Two electric actuators raise a mower's cutting deck. This bracket holds the rear end of the right-hand one.

It stands on a side rail, a 40 mm wide tube with a flat top between 4 mm corner radii. Put zero on the rail's top and centre line, midway between its two M8 bolt holes, which are 90 mm ahead and 90 behind. The actuator's pin is 10 mm thick and sits 143 up, 35 behind and 52 toward the machine's middle. Its fork has a 6.6 mm slot. From 32 mm ahead of the pin the actuator's body takes up 22 mm below its line and 60 above; the line stays within about a degree of level.

The actuator can push the bracket rearward with 1,500 N. It gets wet and dirty. 300 a year.

The pin lies high above the rail and inboard of it, so one folded plate does the job: a foot on the rail and an upright in the actuator's plane. The fork's 6.6 mm slot sets the plate at 6 mm. S235, laser-cut, folded to an 8 mm inside radius and powder coated.

The push makes 1,500 x 0.143 = 215 N m. Bolts 180 mm apart take that as 1.2 kN up and down. The rear end is pressed down and bears where the rail's flat top ends, about 36 mm from the upright: 43 N m on half of the foot's 220 mm length, or 65 MPa. The front end is lifted and only its bolt holds it, 52 mm from the upright: 62 N m on the other half, less its 9 mm hole, or 102 MPa. S235 yields at 235.

The upright is as long as the foot at its base and narrows to a 14 mm radius round the 10.2 mm pin hole. Its front edge drops 30 mm straight down from the pin's height before it slopes to the foot's front end, and so stays clear of the actuator's body. The foot has two 9 mm holes.

The model, in CadQuery:

```python
"""Right actuator bracket. The rail's centre line is x = 0 and its top z = 0, but midway between the bolt holes is y = -150. Ahead is -y; the machine's middle lies toward +x."""

import math
import cadquery as cq

BRACKET, BRACKET_R = 6, 8
CLEAR = {3: 3.4, 4: 4.5, 5: 5.5, 6: 6.6, 8: 9, 10: 11, 12: 13, 16: 17}
TUBE = 40
FRAME_Z = 290
FRAME_TOP = FRAME_Z + TUBE / 2
RAIL_X = 398
CRANK_X = 346
PIN = 10
PIN_PLAY = 0.2
ACTUATOR_AT = (-115, 453)
BRACKET_BOLTS_Y = (-240, -60)
EYE_R = 14


def polar(r, degrees, about=(0, 0)):
    return (about[0] + r * math.cos(math.radians(degrees)), about[1] + r * math.sin(math.radians(degrees)))


inner, y0, y1 = RAIL_X - CRANK_X + BRACKET / 2, BRACKET_BOLTS_Y[0] - 20, BRACKET_BOLTS_Y[1] + 20
eye = (ACTUATOR_AT[0], ACTUATOR_AT[1] - FRAME_TOP)
top = eye[1] + 20

# The folded sheet
bracket = (
    cq.Workplane("XZ")
    .polyline([
        (-TUBE / 2, 0),
        (inner, 0),
        (inner, top),
        (inner - BRACKET, top),
        (inner - BRACKET, BRACKET),
        (-TUBE / 2, BRACKET),
    ])
    .close()
    .extrude(-y0, both=True)
    .edges(cq.selectors.NearestToPointSelector((inner, 0, 0)))
    .fillet(BRACKET_R + BRACKET)
    .edges(cq.selectors.NearestToPointSelector((inner - BRACKET, 0, BRACKET)))
    .fillet(BRACKET_R)
)

# The outline seen from the side, with the eye for the actuator's pin.
# The rear edge runs from its corner at a tangent to the eye.
corner = (y1, 50)
normal = math.degrees(
    math.atan2(eye[1] - corner[1], eye[0] - corner[0]) - math.acos(-EYE_R / math.dist(corner, eye))
)
outline = (
    cq.Workplane("YZ")
    .moveTo(y0, -1)
    .lineTo(y1, -1)
    .lineTo(*corner)
    .lineTo(*polar(EYE_R, normal, eye))
    .threePointArc(polar(EYE_R, (normal + 180) / 2, eye), (eye[0] - EYE_R, eye[1]))
    .lineTo(eye[0] - EYE_R, eye[1] - 30)
    .lineTo(y0, 30)
    .close()
    .moveTo(*eye)
    .circle((PIN + PIN_PLAY) / 2)
    .extrude(100, both=True)
)

bolts = (
    cq.Workplane("XY")
    .pushPoints([(0, y) for y in BRACKET_BOLTS_Y])
    .circle(CLEAR[8] / 2)
    .extrude(BRACKET)
)

result = bracket.intersect(outline).cut(bolts)
```
